This cross frame stands in a small unmanned aircraft's fuselage, under the wing's leading edge, and passes landing loads into the skin. About 30 are needed a year. Heights count from the ground line, widths from the centreline.

- The fuselage's inner surface is given: about 192 wide, from height 204 to 420. The frame may fill x 730 to 736.
- The wing's nose passes above; stay below height 388.
- A landing-gear plate 8 thick enters with two tabs, 30 to 60 out on each side, underside at 233. The gear brings 565 N, shared with a second frame.
- Two pairs of strips 6 thick run through along the skin: undersides at 292 and 368, inner edges 66.5 and 60 out.
- Looms up to 11 across pass at 74 out, height 322. Two more, up to 12 wide, are laid in from above at 24 out, height 372.

The frame has to carry tab loads into a curved skin and let strips and looms through. It is flat, so I laser-cut it from 6 mm birch plywood, which bonds well to the skin along its curved edge.

Half of 565 N on two tabs is 141 N each. On 30 x 6 mm of slot that is 0.8 MPa. The tab slots have 0.1 mm of play on each side for glue, and so do the strip notches, which open outward so that the strips go in from the side.

The top is cut level at height 386, under the wing's nose. Two notches 18 wide, open at that edge, take the upper looms without threading their plugs. Two 12 mm holes take the side looms.

A window 96 x 90 with 24 mm corners lightens the middle. It leaves a 17 mm web over the tab slots and about 18 mm beside the lower strips' notches.

The model, in FreeCAD:

```python
"""Front wing frame. The solid lies flat: its x is the width from the centreline, its y the height from the ground line, and its z = 0 the mid-thickness, at x 733 in the fuselage."""

import math
import FreeCAD as App
import Part
from FreeCAD import Vector

GLUE = 0.1  # bond line of filled epoxy; the thin skins are drawn onto their frames in a jig
STOUT_PLY = 6
POD_ROWS = [(75, 380, 274, 47), (150, 389, 260, 62), (230, 398, 247, 74), (310, 404, 236, 83), (440, 410, 222, 92), (600, 416, 209, 97), (760, 423, 201, 98),
            (900, 427, 197, 96), (1040, 420, 197, 89), (1140, 406, 201, 81), (1240, 384, 209, 69), (1330, 354, 220, 54), (1424, 312, 234, 33)]  # x, top, bottom, half width
FULLNESS, POD_DRAFT = 2.4, 2  # exponent of the sections; degrees
POD_WALL = 1.8
LONGERON_ZS = (292, 368)  # undersides of the lower and the upper pair; below, x and y of their inner edges
LONGERON_EDGES = ([(112.1, 30), (165.9, 30), (165.9, 44), (172, 44), (260, 58), (338, 66.5), (736, 66.5), (790, 74), (796, 74), (900, 85)],
                  [(109, 20), (166, 33), (260, 48), (338, 56), (378, 58), (736, 60), (796, 68)])
LOOM_HOLE, LOOM_HOLE_D = (74, 322), 12  # width and height of the side looms
WING_LOOM_Y, WING_LOOM_Z = 24, 372  # the same of the upper looms
STRUT_T = 5
FRONT_GEAR = (738, 228, 98)  # rear edge x, underside z, y of the shoulder
GEAR_PLATE_T, GEAR_GAP = 8, 2
GEAR_PLATES = {FRONT_GEAR: (74, (30, 60), STOUT_PLY)}  # half width, ys of the twin tabs, thickness of the frame behind


def sin(degrees):
    return math.sin(math.radians(degrees))


def cos(degrees):
    return math.cos(math.radians(degrees))


def tan(degrees):
    return math.tan(math.radians(degrees))


def spline(points, parameters):
    curve = Part.BSplineCurve()
    curve.interpolate(Points=points, Parameters=[float(p) for p in parameters])
    return curve


def oblong(x0, x1, y0, y1, r=0):
    """A cutter right through the frame, with its upright edges rounded to r."""
    box = Part.makeBox(x1 - x0, y1 - y0, 2 * STOUT_PLY, Vector(x0, y0, -STOUT_PLY))
    if r:
        box = box.makeFillet(r, [e for e in box.Edges if e.BoundBox.ZLength > STOUT_PLY])
    return box


fair_curve = spline([Vector(*r[1:]) for r in POD_ROWS], [r[0] for r in POD_ROWS])


def surface(x, a):
    top, bottom, half = fair_curve.value(x)
    reach = (abs(cos(a)) ** FULLNESS + abs(sin(a)) ** FULLNESS) ** (-1 / FULLNESS)
    y = half * reach * sin(a)
    return Vector(x, y, (top + bottom) / 2 + ((top - bottom) / 2 - y * tan(POD_DRAFT)) * reach * cos(a))


def hull_point(x, angle, inset):
    """A point of the left side, angle degrees down from the crown and inset under the surface."""
    p = surface(x, angle)
    along = surface(x + 0.5, angle) - surface(x - 0.5, angle)
    around = surface(x, min(angle + 0.1, 180)) - surface(x, max(angle - 0.1, 0))
    n = along.cross(around)
    n.normalize()
    if angle in (0, 180):
        return Vector(x, 0, p.z - inset / n.z)
    return p - Vector(0, n.y, n.z) * (inset / (1 - n.x ** 2))


def frame_outline(x, thickness):
    """The pod's inner section, at the smaller face of a frame that starts at x."""
    spots = [min((hull_point(f, a, POD_WALL + GLUE) for f in (x, x + thickness)), key=lambda p: p.y * sin(a) + p.z * cos(a)) for a in range(0, 181, 10)]
    edges = [spline([Vector(s * p.y, p.z, 0) for p in spots], range(19)).toShape() for s in (1, -1)]
    return Part.Face(Part.Wire(edges))


def longeron_notches(x):
    """In a frame that starts at x."""
    reaches = [(y0 + (y1 - y0) * (x - x0) / (x1 - x0) - 0.1, z) for edge, z in zip(LONGERON_EDGES, LONGERON_ZS) for (x0, y0), (x1, y1) in zip(edge, edge[1:]) if x0 <= x < x1]
    return [oblong(*sorted((s * y, s * 120)), z - 0.1, z + STOUT_PLY + 0.1) for y, z in reaches for s in (1, -1)]


def tab_slot(y0, y1, z, thickness):
    return oblong(y0 - 0.1, y1 + 0.1, z - 0.1, z + thickness + 0.1)


def gear_slots(gear):
    inner, outer = GEAR_PLATES[gear][1]
    return [tab_slot(*ys, gear[1] + STRUT_T, GEAR_PLATE_T) for ys in ((inner, outer), (-outer, -inner))]


def loom_notches():
    return [oblong(y - 9, y + 9, WING_LOOM_Z - 4.5, 400, 4) for y in (WING_LOOM_Y, -WING_LOOM_Y)]


def loom_holes():
    return [Part.makeCylinder(LOOM_HOLE_D / 2, 2 * STOUT_PLY, Vector(s * LOOM_HOLE[0], LOOM_HOLE[1], -STOUT_PLY)) for s in (1, -1)]


def make_front_wing_frame():
    x = FRONT_GEAR[0] - GEAR_GAP - STOUT_PLY
    former = frame_outline(x, STOUT_PLY)
    former.translate(Vector(0, 0, -STOUT_PLY / 2))
    plate = former.extrude(Vector(0, 0, STOUT_PLY))
    plate = plate.cut(oblong(-120, 120, 386, 450))
    return plate.cut([*gear_slots(FRONT_GEAR), oblong(-48, 48, 258, 348, 24), *loom_notches(), *longeron_notches(x), *loom_holes()])


result = make_front_wing_frame()
Part.show(result)
```
